You are designing the right-hand wall of a sheet-metal pump box, 300 a year. Datum: the wall's outer face, with y measured backward from mid-depth and z up from the box's underside.

The wall closes the end of a U-shaped tray of 1.5 mm sheet, 300 mm deep, whose lower corners have a 3 mm outside radius. A lid lies on top at z = 170 and is held by M4 screws from above, 11 mm in from the datum face at y = -135, 0 and 135. Two M6 screws from outside fix the box to its frame at y = ±70, z = 24. None of these screws has a nut of its own.

An M16 cord gland goes at y = -90, z = 76, and a G1/4 hose fitting at y = -53, z = 133. A fan in the box draws about 14 m³/h in through this wall, so it needs vents behind the gland. Keep fingers out.

The lid needs something to screw down to, so the wall gets a 22 mm flange along its top, made with the only bend. Material is 1.5 mm DC01, laser cut, which welds neatly to a tray of the same thickness.

The flange is 296 mm long, so it slips between the tray's front and back with 0.5 mm to spare at each end. The lower corners are rounded to 3 mm to follow the tray's bends, which leaves no gap to fill with weld.

Sheet this thin holds no useful thread. The lid and frame screws therefore run into pressed-in nuts, in holes of 5.4 and 8.7 mm. Gland and hose fitting get 16.3 and 13.5 mm.

For the air I cut ten slots, 66 x 3 mm, 9 mm apart. Together they open about 1,960 mm², so 14 m³/h enters at 2 m/s, and 3 mm is too narrow for a finger.

CAD program (CadQuery, mm):

```python
"""Right side."""

import cadquery as cq

BOX_W, BOX_D, BOX_H, SHEET = 330, 300, 170, 1.5
BEND_R = SHEET
CLINCH_M4 = 5.4
CLINCH_M6 = 8.7
CRADLE_SCREW_Y = 70
CRADLE_SCREW_Z = 24
FLANGE, FLANGE_END, LID_SCREW_X, LID_SCREW_Y = 22, 2, 154, (-135, 0, 135)  # LID_SCREW_X is measured from the middle of the box's width
GLAND_AT, GLAND_HOLE = (-90, 76), 16.3
OUTLET_AT, OUTLET_HOLE = (-53, 133), 13.5  # G1/4 fitting
SLOTS, SLOT_L, SLOT_W, SLOT_PITCH, SLOT_AT = 10, 66, 3, 9, (38, 83)

OUTER_R = BEND_R + SHEET
RIGHT_PORTS = [(GLAND_AT, GLAND_HOLE), (OUTLET_AT, OUTLET_HOLE)]


def side_wall(ports):
    """The flat of a side wall below its bend, in (y, z)."""
    height = BOX_H - OUTER_R - SHEET
    wall = (
        cq.Workplane("YZ")
        .moveTo(0, height / 2)
        .rect(BOX_D, height)
        .extrude(-SHEET)
        .edges("|X and <Z")
        .fillet(OUTER_R)
    )
    slots = (
        cq.Workplane("YZ")
        .center(*SLOT_AT)
        .rarray(1, SLOT_PITCH, 1, SLOTS)
        .slot2D(SLOT_L, SLOT_W)
        .extrude(-SHEET)
    )
    cradle_holes = (
        cq.Workplane("YZ")
        .pushPoints([(-CRADLE_SCREW_Y, CRADLE_SCREW_Z), (CRADLE_SCREW_Y, CRADLE_SCREW_Z)])
        .circle(CLINCH_M6 / 2)
        .extrude(-SHEET)
    )
    wall = wall.cut(slots).cut(cradle_holes)
    for place, size in ports:
        wall = wall.cut(cq.Workplane("YZ").pushPoints([place]).circle(size / 2).extrude(-SHEET))
    return wall


ports = RIGHT_PORTS

flange = (
    cq.Workplane("XZ")
    .moveTo(0, BOX_H - FLANGE)
    .lineTo(0, BOX_H - OUTER_R)
    .tangentArcPoint((-OUTER_R, BOX_H), relative=False)
    .lineTo(-FLANGE, BOX_H)
    .lineTo(-FLANGE, BOX_H - SHEET)
    .lineTo(-OUTER_R, BOX_H - SHEET)
    .tangentArcPoint((-SHEET, BOX_H - OUTER_R), relative=False)
    .lineTo(-SHEET, BOX_H - FLANGE)
    .close()
    .extrude(BOX_D / 2 - FLANGE_END, both=True)
)

lid_holes = (
    cq.Workplane("XY", origin=(0, 0, BOX_H))
    .pushPoints([(LID_SCREW_X - BOX_W / 2, y) for y in LID_SCREW_Y])
    .circle(CLINCH_M4 / 2)
    .extrude(-SHEET)
)

result = side_wall(ports).union(flange).cut(lid_holes)
```
